This is the drive-end shield of a servomotor on a robot's shoulder. The shaft lies level, with an oil-filled gear room in front. Positions run from the mounting face, positive into the motor.

- Gear mount: bore 110 mm, four M8 threads on a 145 mm circle at 45°. The joint must hold oil, and the spigot's play must stay within 0.02 mm.
- Shaft: a 6205 bearing (52 outside) from 9 to 24 mm, and a 24 × 40 × 7 lip seal from -8 to -1.
- Stator: starts at 40 mm, eight-sided, 130 across flats, with a 114 mm recess 3 deep. Its windings, 104 across, reach forward to 26 mm. Four M6 tie bolts on a 126 mm circle, 22.5° anticlockwise from level as seen from the stator, clamp it.
- Oil that passes the seal must drain before it reaches the bearing.
- Peak torque 46 Nm.
- 600 a year.

Everything that matters here is round and on one axis, so the shield is turned from 6061-T6 in two set-ups. The square flange and eight-sided body are milled afterwards.

The spigot is 109.98 mm, which gives the 0.02 mm of play only in a bore of exactly 110 mm: one turned to H7 may be 0.035 mm larger, and the play is then 0.055 mm. So each spigot must be finished to its own mount's measured bore, at most 0.02 mm smaller. A groove 3.3 wide and 106 across its floor takes a 2.5 mm O-ring; the 2 mm left between floor and bore squeezes it by a fifth.

Inside, a narrow rib with a 34 mm bore stops the lip seal. Behind it lies an empty ring, then the 52 mm bearing seat. A 5 mm hole runs from that ring straight down through the flange's lower edge, so leaked oil leaves ahead of the bearing.

The flange is 130 mm square and 12 thick. Its M8 heads, 13 mm across, clear the body's slanted flats by 1 mm. The tie bolts' threads are 13 deep. A 108 mm bore leaves 2 mm round the windings.

CAD program (build123d, mm):

```python
"""Front shield."""

import math
from build123d import *

PITCH = {3: 0.5, 4: 0.7, 5: 0.8, 6: 1, 8: 1.25, 10: 1.5, 12: 1.75, 20: 1.5, 25: 1}  # M20 and M25 are fine threads; this part has only M6
MOTOR_W, MOTOR_CORNER_R, MOTOR_SPIGOT_D, MOTOR_SPIGOT_L, MOTOR_BOLT_R, MOTOR_FLANGE_T = 130, 80.5, 110, 8, 72.5, 12
FRONT_L = 40
STACK_SPIGOT_D, WINDING_ROOM_D, TIE_R = 114, 108, 63
FRONT_BEARING_Z = 9
WEEP_D = 5
WEEP_Z = 4.5
BEARINGS = {"608": (8, 22, 7), "6204": (20, 47, 14), "6205": (25, 52, 15), "6902": (15, 28, 7), "7005": (25, 47, 12), "7908": (40, 62, 12)}
DOWN = (Align.CENTER, Align.CENTER, Align.MAX)


def polar(r, angle):
    return r * math.cos(math.radians(angle)), r * math.sin(math.radians(angle))


def circle_of(r, count, start=0):
    return [polar(r, start + 360 * i / count) for i in range(count)]


def above(z):
    """A face at height z that looks up."""
    return Plane.XY.offset(z)


def section(points):
    """Half section of a turned shape from (r, z); a third number is the radius of the arc that ends there."""
    with BuildSketch(Plane.XZ) as half:
        with BuildLine():
            for a, b in zip(points, [*points[1:], points[0]]):
                if len(b) > 2:
                    RadiusArc(a[:2], b[:2], b[2])
                else:
                    Line(a[:2], b[:2])
        make_face()
    return half.sketch


def holes(face, points, d, depth):
    with Locations(face), Locations(*points):
        Cylinder(d / 2, depth, align=DOWN, mode=Mode.SUBTRACT)


def tapped(face, points, d, depth):
    """Blind threads, with the core hole three pitches deeper."""
    holes(face, points, d, depth)
    holes(face, points, d - PITCH[d], depth + 3 * PITCH[d])


def octagon(z):
    with BuildSketch(above(z)) as shape:
        RegularPolygon(MOTOR_W / 2, 8, major_radius=False, rotation=22.5)
    return shape.sketch


SPIGOT_R, STACK_R = MOTOR_SPIGOT_D / 2 - 0.01, STACK_SPIGOT_D / 2 - 0.02
SHIELD_R = MOTOR_W / 2 / math.cos(math.radians(22.5)) + 0.5
FRONT_OUTSIDE = [(SPIGOT_R - 0.5, -MOTOR_SPIGOT_L), (SPIGOT_R, 0.5 - MOTOR_SPIGOT_L), (SPIGOT_R, -5.6), (53, -5.6), (53, -2.3), (SPIGOT_R, -2.3), (SPIGOT_R, 0), (MOTOR_CORNER_R, 0), (MOTOR_CORNER_R, MOTOR_FLANGE_T), (SHIELD_R, MOTOR_FLANGE_T), (SHIELD_R, FRONT_L), (STACK_R, FRONT_L), (STACK_R, FRONT_L + 2.3), (STACK_R - 0.5, FRONT_L + 2.8)]
FRONT_SEAT_END = FRONT_BEARING_Z + BEARINGS["6205"][2]
FRONT_INSIDE = [(WINDING_ROOM_D / 2, FRONT_L + 2.8), (WINDING_ROOM_D / 2, FRONT_SEAT_END), (26.5, FRONT_SEAT_END), (26, FRONT_SEAT_END - 0.5), (26, FRONT_BEARING_Z), (22, FRONT_BEARING_Z), (22, 1), (17, 1), (17, -1), (20, -1), (20, 0.5 - MOTOR_SPIGOT_L), (20.5, -MOTOR_SPIGOT_L)]
TIES = circle_of(TIE_R, 4, 22.5)

with BuildPart() as shield:
    revolve(section(FRONT_OUTSIDE + FRONT_INSIDE), Axis.Z)
    with BuildPart(mode=Mode.INTERSECT):
        with Locations((0, 0, MOTOR_FLANGE_T)):
            Box(MOTOR_W, MOTOR_W, MOTOR_FLANGE_T + MOTOR_SPIGOT_L, align=DOWN)
        extrude(octagon(MOTOR_FLANGE_T), amount=FRONT_L)
    holes(above(MOTOR_FLANGE_T), circle_of(MOTOR_BOLT_R, 4, 45), 9, MOTOR_FLANGE_T)
    tapped(above(FRONT_L), TIES, 6, 13)
    holes(Plane.XZ.offset(MOTOR_W / 2), [(0, WEEP_Z)], WEEP_D, MOTOR_W / 2)  # it points down

result = shield.part
```
